This is the rear end of a welded cage that spins a wafer cassette at up to 3,200 rpm. The cassette rests on its front.

- Datum: the axis; radii in mm, angles from one line.
- Welded on, all of 17-4PH: four guide rods with 24.9 mm feet, radius 123.9, at 51, 129, 196 and 344°; two 12.7 mm rods, same radius, at 0 and 180°; two 9.4 mm pins at x ±111, y −54.7; two blades with tabs 3.5 x 3.4 mm, 2.5 long, radius 119, at 227 and 313°; on the rear, a counterweight 6.35 mm thick, from radius 95 to 133, 43° wide about 270°.
- Drive plate behind: spigot 48 mm across, 4 high; M6 threads at radius 78, at 0, 90, 180 and 255°; a central screw head, 27.5 mm across, standing 9 high.
- A trim weight's M6 screw at radius 122, 270°.
- Each guide rod's foot brings an estimated 170 N m.
- Sweep: 320 mm across at most.
- Deionised water, nitrogen to 70 °C.
- 150 a year.

The guide rods' feet set the strength. If a strip only as wide as one foot took its 170 N m, the plate would see 170,000 / (25 × 9.53² / 6) = 449 MPa. Annealed 316L, sure of only about 170 MPa, could yield. I use 17-4PH like the rods, so the whole cage can be aged together after welding.

The disc is 300 mm across, which leaves 14 mm of rim outside the feet. It is laser cut from 9.53 mm plate, then machined. At that thickness the drive's 9 mm screw head stays below the front, in a 28 mm hole. The four M6 holes are countersunk so that the cassette sits flat. The one at 255° lets the plate fit one way only.

A recess at the rear, 48 mm across and 4.5 mm deep, centres the plate on the spigot and leaves 0.5 mm at its end, so the faces meet.

Rods and pins pass right through. The blades' tabs sit in pockets 3 mm deep. After welding, ageing and electropolishing the rotor is balanced.

The model, in OpenSCAD:

```openscad
// Rotor plate.

$fn = 96;
eps = 0.01;

PLATE_3_8 = 9.53;
CLEAR_6 = 6.6;

function polar(radius, angle) = [radius * cos(angle), radius * sin(angle)];
function span(width, middle = 0) = [middle - width / 2, middle + width / 2];

ROTOR_D = 300;
NEST_FLANGE_Y = -50;
ROD_D = 12.7;
ROD_FOOT_HOLE = 25;
RODS_INSIDE = 117.5;
RODS = [for (angle = [39, 106], side = [-1, 1]) polar(RODS_INSIDE + ROD_D / 2, 90 + side * angle)];
SIDE_RODS = [for (angle = [0, 180]) polar(RODS_INSIDE + ROD_D / 2, angle)];
NEST_PIN_D = 9.4;
NEST_PIN_HOLE = 9.5;
NEST_PINS = [for (x = span(222)) [x, NEST_FLANGE_Y - NEST_PIN_D / 2]];
BAR_ANGLES = span(86, 270);
BAR_TAB_R = 119;
BAR_HOLE = 5;
BAR_POCKET = 3;
BARS = [for (angle = BAR_ANGLES) polar(BAR_TAB_R, angle)];
ROTOR_BOLTS = [for (angle = [0, 90, 180, 255]) polar(78, angle)];
HUB_HOLE = 28;
PILOT_D = 48;
PILOT_H = 4;
TRIM_WEIGHT_AT = polar(122, 270);

// Holes down from the top face, z = 0.
module drill(d, places, depth) {
    for (at = places)
        translate([at[0], at[1], -depth])
            cylinder(d = d, h = depth + eps);
}

// Clearance holes for ISO 10642 screws.
module countersink(d, clear, places, depth) {
    drill(clear, places, depth);
    for (at = places)
        translate([at[0], at[1], -0.62 * d])
            cylinder(r1 = d / 2, r2 = 1.12 * d + eps, h = 0.62 * d + eps);
}

// Revolves a profile of [diameter, z] about z.
module turn(profile) {
    rotate_extrude($fn = 360)
        polygon([for (p = profile) [p[0] / 2, p[1]]]);
}

floor_z = PILOT_H + 0.5 - PLATE_3_8;
through = PLATE_3_8 + eps;

difference() {
    turn([
        [HUB_HOLE, 0], [ROTOR_D, 0], [ROTOR_D, -PLATE_3_8],
        [PILOT_D, -PLATE_3_8], [PILOT_D, floor_z], [HUB_HOLE, floor_z]
    ]);
    drill(ROD_FOOT_HOLE, RODS, through);
    drill(ROD_D + 0.1, SIDE_RODS, through);
    drill(NEST_PIN_HOLE, NEST_PINS, through);
    drill(BAR_HOLE, BARS, BAR_POCKET);
    countersink(6, CLEAR_6, ROTOR_BOLTS, through);
    drill(6, [TRIM_WEIGHT_AT], through);
}
```
